Each end of a belt-driven brush roller runs in a 6001 bearing (12 × 28 × 8 mm), which has to be held on a 3 mm steel plate. The plate has a 32.2 mm hole and three M3 threads, evenly spaced on a 42 mm circle about the roller's axis. The bearing goes in from the roller's side, and its inner face must lie 2.5 mm below the plate's outer face. At one end a pulley turns 11 mm outside the plate, on a shaft that passes through; belt pull loads that bearing with about 200 N at 1,200 rpm. Dust and hair surround the roller. Two per machine make 4,000 a year.

The housing must centre a bearing on a thin plate, so seat and locating spigot have to be concentric. Turning both from 6061-T6 bar in one chucking gives that without a second setup. Three 3.4 mm screw holes are then drilled in a jig.

The spigot is 32 mm in diameter and 2.5 mm long. It fits the plate's hole and stays inside its thickness. The seat runs through it, 8 mm deep, so the bearing ends flush with the spigot. The seat is 27.99 mm, a light press fit that keeps the outer ring from creeping.

A shoulder with a 22 mm bore stops the outer ring and leaves inner ring and shaft free. The flange is 50 mm wide and 5 mm thick. Behind the seat a 33 mm nose rises to 9 mm, which leaves 2 mm to the pulley and room for the screw heads beside it.

The part in CadQuery (millimetres):

```python
"""Bearing housing. Its flange lies on z = 0; the seat takes a 6001 bearing."""

import cadquery as cq

CLEAR = {3: 3.4, 4: 4.5, 5: 5.5, 6: 6.6, 8: 9}  # clearance holes, ISO 273 medium

SEAT_D = 27.99
BEARING_WIDE = 8
HOUSING_SPIGOT = (32, 2.5)
HOUSING_FLANGE = (50, 5)
HOUSING_NOSE = (33, 9)
HOUSING_BORE = 22
BOLT_CIRCLE = 21

(spigot, deep), (flange, thick), (nose_d, high) = HOUSING_SPIGOT, HOUSING_FLANGE, HOUSING_NOSE
floor = BEARING_WIDE - deep

profile = [
    (SEAT_D, 0.4 - deep),
    (SEAT_D + 0.8, -deep),
    (spigot - 0.8, -deep),
    (spigot, 0.4 - deep),
    (spigot, 0),
    (flange, 0),
    (flange, thick),
    (nose_d, thick),
    (nose_d, high),
    (HOUSING_BORE, high),
    (HOUSING_BORE, floor),
    (SEAT_D, floor),
]
housing = (
    cq.Workplane("XZ")
    .polyline([(d / 2, z) for d, z in profile])
    .close()
    .revolve(360, (0, 0), (0, 1))
)

bolt_holes = (
    cq.Workplane("XY")
    .polarArray(BOLT_CIRCLE, 0, 360, 3)
    .circle(CLEAR[3] / 2)
    .extrude(10, both=True)
)

result = housing.cut(bolt_holes)
```
